In the two-stage spur drive of a tracked carrier, this shaft takes torque from the first wheel and passes it to the output wheel. Take the outboard face of its inboard bearing as zero. That 6202 (15 x 35 x 11 mm) lies from -11 to 0, and a second one from 44 to 55 mm; a shoulder against either inner ring may be 21 mm across at most. The first wheel has a 17 mm bore with a 5 mm keyway and sits from 2 to 14 mm. The output wheel, 63 mm away, has 71 teeth of module 1.5 with a profile shift of -0.5 and spans 16 to 42 mm. The shaft turns at 566 rpm with 17 Nm, 35 Nm at peak, in grease; 400 a year.

The 63 mm centres leave 13 teeth for the pinion. A separate pinion would have only 17.25 mm at its roots, no room for a bore, so the teeth are cut on the shaft. A profile shift of +0.5 keeps so few teeth from being undercut and matches the wheel.

At 35 Nm the mesh presses with about 3.8 kN. Between bearings 55 mm apart that is 49 Nm, or about 100 MPa in the root section. The flanks decide the steel: 16MnCr5, turned, hobbed, case-hardened, then ground on its seats.

The teeth run from 14 to 43 mm, past both sides of the wheel. Their inner end is the stop for the first wheel, which is pressed on a 17.03 mm seat and keyed. That seat lies below the roots, so the hob runs out freely. At the outer end the last millimetre is turned down from 24 to 20 mm, to bear on the inner ring only.

The inboard bearing cannot have such a shoulder on the shaft itself. The 17.03 mm seat has a 0.5 mm chamfer, which leaves a flat 16.03 mm across, while the rounded corner of the inner ring reaches to at least 16.2 mm. The first wheel cannot pass a larger shoulder, so a loose steel ring, 17.1 mm inside, 20 mm outside and 2 mm thick, is made with the shaft and goes on between wheel and bearing. The seat begins 0.5 mm outboard of the bearing, under the ring, so that the ring alone stops the bearing even if it comes out a little thin.

CAD program (FreeCAD, mm):

```python
"""Layshaft, along Z, which points outboard; z = 145 is the brief's zero.

The outer ends of its teeth are turned down to a shoulder for the bearing's inner ring.
At the inboard end a loose steel ring, 17.1 x 20 x 2, between first wheel and bearing is the shoulder.
"""

import math
import FreeCAD as App
import Part
from FreeCAD import Vector

SIDES = (1, -1)  # left, right
LEAD = 0.5  # lead-in chamfer of bores, spigots and shaft ends
PRESS = 0.03
JOURNAL_PRESS = 0.01
BEARINGS = {"6201": (12, 32, 10), "6202": (15, 35, 11), "6204": (20, 47, 14), "6205": (25, 52, 15), "6305": (25, 62, 17)}
WIDTH = {name: size[2] for name, size in BEARINGS.items()}
KEY_5 = (5, 5, 3, 2.3)
SECOND = (1.5, 13, 71)
SHIFT, BACKLASH = 0.5, 0.06
JOINT = 145
PAD = 189
LAY_PINION = (159, 188)
LAY_SEAT_D = 17
LAY_SEAT_AT = JOINT + 0.5  # under the loose ring, which alone stops the inboard bearing
LAY_SHOULDER_D = 20
LAY_KEY = (152.5, 10)


def polar(radius, angle):
    return Vector(radius * math.cos(math.radians(angle)), radius * math.sin(math.radians(angle)), 0)


def half_section(points):
    """A closed outline of (radius, z) to revolve about Z."""
    corners = [Vector(r, 0, z) for r, z in points]
    return Part.Face(Part.makePolygon(corners + corners[:1]))


def stepped(steps, lead=LEAD):
    """The outline of a shaft from its steps (diameter, from, to), with a lead-in on each outer corner."""
    points = []
    for k, (d, start, end) in enumerate(steps):
        r = d / 2
        before, after = (steps[j][0] / 2 if 0 <= j < len(steps) else 0 for j in (k - 1, k + 1))
        points += [(r - lead, start), (r, start + lead)] if r - before > lead else [(r, start)]
        points += [(r, end - lead), (r - lead, end)] if r - after > lead else [(r, end)]
    return points


def shaft_section(steps):
    return half_section([(0, steps[0][1]), *stepped(steps), (0, steps[-1][2])])


def tip_d(module, teeth, shift):
    return module * (teeth + 2 + 2 * shift)


def gear_section(module, teeth, shift, z):
    """Involute teeth of 20 degrees, with a tooth on +X."""
    pressure, pitch_r = math.radians(20), module * teeth / 2
    base, tip, root = pitch_r * math.cos(pressure), tip_d(module, teeth, shift) / 2, pitch_r + module * (shift - 1.25)
    thick = module * (math.pi / 2 + 2 * shift * math.tan(pressure)) - BACKLASH
    involute = lambda a: math.tan(a) - a
    half = lambda r: math.degrees(thick / (2 * pitch_r) + involute(pressure) - involute(math.acos(min(base / r, 1))))
    start, step = max(base, root), 360 / teeth
    radii = [start + (tip - start) * f for f in (0, 0.4, 1)]
    edges = []
    for k in range(teeth):
        for way in SIDES:
            edges.append(Part.Arc(*[polar(r, k * step + way * half(r)) for r in radii]).toShape())
            if root < start:
                edges.append(Part.makeLine(polar(root, k * step + way * half(root)), polar(start, k * step + way * half(start))))
        edges.append(Part.Arc(*[polar(tip, k * step + f * half(tip)) for f in (-1, 0, 1)]).toShape())
        edges.append(Part.Arc(*[polar(root, k * step + a) for a in (half(root), step / 2, step - half(root))]).toShape())
    section = Part.Face(Part.Wire(Part.sortEdges(edges)[0]))
    return section.translated(Vector(0, 0, z))


JOURNAL = {name: size[0] + JOURNAL_PRESS for name, size in BEARINGS.items()}
LAY_BEARINGS = (JOINT - WIDTH["6202"], PAD)
LAYSHAFT = [(JOURNAL["6202"], LAY_BEARINGS[0], LAY_SEAT_AT), (LAY_SEAT_D + PRESS, LAY_SEAT_AT, LAY_PINION[0]), (LAY_SEAT_D, LAY_PINION[0], PAD), (JOURNAL["6202"], PAD, PAD + WIDTH["6202"])]


def key_seat(d, key, middle, long):
    """The round-ended cutter of a keyway on +X, from its floor outwards."""
    floor, r = d / 2 - key[2], key[0] / 2
    low, high = middle - long / 2 + r, middle + long / 2 - r
    outline = Part.Wire([
        Part.makeLine(Vector(floor, r, low), Vector(floor, r, high)),
        Part.Arc(Vector(floor, r, high), Vector(floor, 0, high + r), Vector(floor, -r, high)).toShape(),
        Part.makeLine(Vector(floor, -r, high), Vector(floor, -r, low)),
        Part.Arc(Vector(floor, -r, low), Vector(floor, 0, low - r), Vector(floor, r, low)).toShape(),
    ])
    return Part.Face(outline).extrude(Vector(key[1], 0, 0))


shaft = gear_section(SECOND[0], SECOND[1], SHIFT, LAY_PINION[0]).extrude(Vector(0, 0, PAD - LAY_PINION[0]))

shoulder_at, shoulder_long = Vector(0, 0, LAY_PINION[1]), PAD - LAY_PINION[1]
turned = Part.makeCylinder(tip_d(SECOND[0], SECOND[1], SHIFT) / 2 + 1, shoulder_long, shoulder_at)
turned = turned.cut(Part.makeCylinder(LAY_SHOULDER_D / 2, shoulder_long, shoulder_at))
shaft = shaft.cut(turned)

shaft = shaft.fuse(shaft_section(LAYSHAFT).revolve(Vector(0, 0, 0), Vector(0, 0, 1), 360)).removeSplitter()
shaft = shaft.cut(key_seat(LAY_SEAT_D, KEY_5, *LAY_KEY))

result = shaft
Part.show(result)
```
